This part carries a scrubbing head on the ISO 9409-1-50-4-M6 flange of a robot arm. From the flange's face, with its 31.5 mm recess 6 mm deep, four M6 threads and a 6 mm dowel on a 50 mm circle, the head begins at 42 mm with a 2 mm lead-in and a 37.2 mm bore that runs to 70 mm, and is held by three radial M3 screws at 49 mm; a 3 mm camera bracket with a 39 mm round notch shares two of the M6 screws, and any head must fit any arm without new calibration. The brush's tip, 302 mm out, may be pushed sideways with 100 N, spray must not enter the head's bore, and the yearly need is 100.

Everything here is round about one axis, so I turn it from 6061-T6 and paint it. The pilot, the face round it, the holes and all from 42 mm on are masked, as a coat of 0.05 mm would more than fill the gap of 0.02 mm a side at pilot and neck. A 31.46 mm pilot centres it in the recess. The dowel hole is reamed to a position tolerance of 0.03 mm from that pilot, so any adapter fits any arm.

The flange is 72 mm across and 8 mm thick. The neck is 38 mm, because the M6 heads reach in to a 40 mm circle and the bracket's notch is 39 mm. From 42 mm on it steps down to 37.16 mm h7, to slide into the head. A neck of 36.8 mm would be too loose to exchange heads without calibration: between the head's lead-in and the neck's chamfer the two bear on each other from 44 to 67.4 mm, and 0.4 mm of play over these 23.4 mm would let the tip stand 0.4 × 246 / 23.4 = 4.2 mm off. I ask the head's designer to finish its bore to 37.2 mm H8; that leaves at most 0.1 mm of play, or 1.1 mm at the tip, which a brush 23 mm across covers without new calibration.

An O-ring groove at 60 mm, with a 33.4 mm root, squeezes a 2.5 mm cord to 1.9 mm in the head's bore. It stops water that creeps along the joint. The three M3 threads lie outside it and open into the neck's bore, so their screws are set in sealant.

A 24 mm bore saves weight. It ends blind, level with the arm flange's face, so that a 4 mm floor closes the pilot. Nothing seals the joint at the arm's end, so through an open bore spray could creep past the pilot and on into the head. If the whole side load reached the groove, 100 N × 242 mm on 2,680 mm³ would give 9 N/mm².

CAD program (CadQuery, mm):

```python
"""Tool adapter."""

import cadquery as cq

ISO_RECESS = 31.5
ISO_PCD = 50
ISO_DOWEL = 6
FIT = 0.04
ADAPTER_D = 72
ADAPTER_T = 8
NECK_D = 38
NECK_BORE = 24  # ends blind at the flange's face, so that no spray gets through the pilot into the head
NECK_END = 68
HEAD_BORE = 37.2  # finished to H8
NECK_SEAT = HEAD_BORE - FIT  # h7
BODY_START = 42
O_RING_Z = 60
O_GROOVE = (33.4, 3.3)

BODY_SCREW_Z = BODY_START + 7
BODY_SCREW_ANGLES = (0, 120, 240)
ADAPTER_PROFILE = [
    (0, -4),
    (ISO_RECESS / 2 - 0.5, -4),
    ((ISO_RECESS - FIT) / 2, -3.5),
    ((ISO_RECESS - FIT) / 2, 0),
    (ADAPTER_D / 2, 0),
    (ADAPTER_D / 2, ADAPTER_T),
    (NECK_D / 2, ADAPTER_T),
    (NECK_D / 2, BODY_START),
    (NECK_SEAT / 2, BODY_START),
    (NECK_SEAT / 2, NECK_END - 0.6),
    (NECK_SEAT / 2 - 0.6, NECK_END),
    (NECK_BORE / 2, NECK_END),
    (NECK_BORE / 2, 0),
    (0, 0),
]

adapter = cq.Workplane("XZ").polyline(ADAPTER_PROFILE).close().revolve(360, (0, 0), (0, 1))

groove = (
    cq.Workplane("XY", origin=(0, 0, O_RING_Z - O_GROOVE[1] / 2))
    .circle(O_GROOVE[0] / 2 + 4)
    .circle(O_GROOVE[0] / 2)
    .extrude(O_GROOVE[1])
)
adapter = adapter.cut(groove)

iso_bolts = cq.Workplane("XY").polarArray(ISO_PCD / 2, 45, 360, 4).circle(6.6 / 2).extrude(ADAPTER_T)
iso_dowel = cq.Workplane("XY").center(0, ISO_PCD / 2).circle(ISO_DOWEL / 2).extrude(ADAPTER_T)
adapter = adapter.cut(iso_bolts).cut(iso_dowel)

body_screw = cq.Workplane("YZ", origin=(0, 0, BODY_SCREW_Z)).circle(3 / 2).extrude(NECK_D / 2)
for angle in BODY_SCREW_ANGLES:
    adapter = adapter.cut(body_screw.rotate((0, 0, 0), (0, 0, 1), angle))

result = adapter
```
